A servo's second gear shaft carries a wheel at its lower end and drives the next wheel higher up. Design the shaft with its driving teeth. Heights in mm, from the lower bush's thrust face.

- Bushes: bore 2.01, each 2.0 long. The lower runs down from 0, the upper up from 3.27, and its seat is closed at 5.27. Thrust faces are 3 across at most.
- End play wanted: 0.12.
- Driven wheel: 48 teeth, module 0.3, shift -0.4, 20 degrees, centres 9.0, height 1.45 to 3.05; ratio 12:48; 76 N at stall.
- Driving wheel: web from 0.1 to 1.2, put on from below, with a soft toothed hole of 12 teeth, module 0.3, shift +0.4, spaces 0.524 wide on the 3.6 pitch circle, 3.88 across the spaces and 3.3 across the tips; 0.15 N m.
- 1,900 rpm, greased. 2,000 a year.

A bored pinion on a 2 mm pin would have only about 0.5 mm of metal under its teeth. I cut teeth and pin from one piece of 16MnCr5 instead. Both journals are turned in one chucking, so they share an axis.

The length between thrust faces is 3.27 - 0.12 = 3.15 mm. At each end a collar, 2.9 mm across and 0.1 mm high, keeps the teeth off the bush. The journals are 2.00 mm, ground, and 1.9 mm long, with 0.3 mm chamfers that find the bushes.

All teeth have module 0.3 and a shift of +0.4. From 0.1 to 1.2 mm they are turned down to 3.9 mm, a 0.02 mm press in the wheel's hole, chamfered below to start it. Above that they keep their full 4.44 mm, and the step stops the wheel.

At stall 76 / (1.6×0.3) = 158 MPa before form factor, so the piece is case-hardened. The wheel's soft hole gives way in the press.

The part in build123d (millimetres):

```python
"""Gear 2 pinion. Cut on its own pin. z = 0 is the collar's face that bears on the lower bush."""

import math
from build123d import *

SEAT_LEAD_IN = 0.3
STAGE_3 = (0.3, 12, 48, 0.4)
PRESSURE_ANGLE, BACKLASH = 20, 0.015  # each gear's teeth are so much thinner
FACE_GAP = 0.25
COLLAR_H = 0.1
BREAK = 0.1
SMALL_SEAT_D, SMALL_SEAT_BORE = 3.9, 3.3  # 12-tooth pinions, turned down where they enter their wheels
PIN_D = 2
WHEEL_1_Z = 16.2
WHEEL_1_T = 0.7
HAT_RIM_T = 0.9
HAT_WEB_T = 1.1
JOURNAL_L, PINION_2_COLLAR_D = 1.9, 2.9
WHEEL_3_T = 1.6
OUTPUT_T = 3.2
HAT_Z = SKIRT_Z = WHEEL_1_Z + WHEEL_1_T + FACE_GAP
OUTPUT_Z = PINION_3_Z = HAT_Z + HAT_RIM_T + FACE_GAP
CROWN_Z = OUTPUT_Z + OUTPUT_T
WHEEL_3_Z = CROWN_Z + FACE_GAP
PINION_3_L = WHEEL_3_Z + WHEEL_3_T - PINION_3_Z
SLEEVE_Z = PINION_3_Z - COLLAR_H
SLEEVE_L = PINION_3_L + 2 * COLLAR_H
PINION_2_Z = CROWN_Z - HAT_WEB_T - COLLAR_H
PINION_2_L = SLEEVE_Z + SLEEVE_L - PINION_2_Z
UP = (Align.CENTER, Align.CENTER, Align.MIN)


def level(z):
    return Plane.XY.offset(z)


def polar(radius, degrees):
    return radius * math.cos(math.radians(degrees)), radius * math.sin(math.radians(degrees))


def pinion(stage):
    return stage[0], stage[1], stage[3]


def tip_d(gear):
    module, teeth, shift = gear
    return module * (teeth + 2 + 2 * shift)


def root_d(gear):
    module, teeth, shift = gear
    return module * (teeth - 2.5 + 2 * shift)


def half_tooth(gear, radius, thinner):
    """Half the angle that an involute tooth spans at this radius."""
    module, teeth, shift = gear
    pressure = math.radians(PRESSURE_ANGLE)
    roll = math.acos(min(1, module * teeth / 2 * math.cos(pressure) / radius))
    thickness = module * (math.pi / 2 + 2 * shift * math.tan(pressure)) - thinner
    return math.degrees(thickness / (module * teeth) + math.tan(pressure) - pressure - math.tan(roll) + roll)


def gear_plan(gear, tip=None, root=None, thinner=BACKLASH):
    # Each flank is an arc through three points of its involute
    low, high, pitch = (root or root_d(gear)) / 2, (tip or tip_d(gear)) / 2, 360 / gear[1]
    flank = [(r, half_tooth(gear, r, thinner)) for r in (low, (low + high) / 2, high)]
    with BuildSketch() as plan:
        with BuildLine():
            for k in range(gear[1]):
                rising = [polar(r, k * pitch - half) for r, half in flank]
                falling = [polar(r, k * pitch + half) for r, half in reversed(flank)]
                ThreePointArc(*rising)
                ThreePointArc(rising[-1], polar(high, k * pitch), falling[0])
                ThreePointArc(*falling)
                ThreePointArc(falling[-1], polar(low, (k + 0.5) * pitch), polar(low, (k + 1) * pitch - flank[0][1]))
        make_face()
    return plan.sketch


def end_chamfer(d, size, z, way):
    """The ring that a chamfer takes off the toothed end at z; way is 1 for an upper end, -1 for a lower."""
    with BuildPart() as ring:
        with BuildSketch(Plane.XZ):
            Polygon((d / 2 - size, z), (d / 2 + BREAK, z - way * (size + BREAK)), (d / 2 + BREAK, z), align=None)
        revolve(axis=Axis.Z)
    return ring.part


with BuildPart() as gear:
    with Locations((0, 0, -JOURNAL_L)):
        Cylinder(PIN_D / 2, PINION_2_L + 2 * JOURNAL_L, align=UP)
    chamfer(gear.edges().filter_by(GeomType.CIRCLE), SEAT_LEAD_IN)
    Cylinder(PINION_2_COLLAR_D / 2, PINION_2_L, align=UP)
    extrude(level(COLLAR_H) * gear_plan(pinion(STAGE_3), tip=SMALL_SEAT_D), HAT_WEB_T)
    add(end_chamfer(SMALL_SEAT_D, (SMALL_SEAT_D - SMALL_SEAT_BORE) / 2, COLLAR_H, -1), mode=Mode.SUBTRACT)
    extrude(level(COLLAR_H + HAT_WEB_T) * gear_plan(pinion(STAGE_3)), PINION_2_L - HAT_WEB_T - 2 * COLLAR_H)

result = gear.part
```
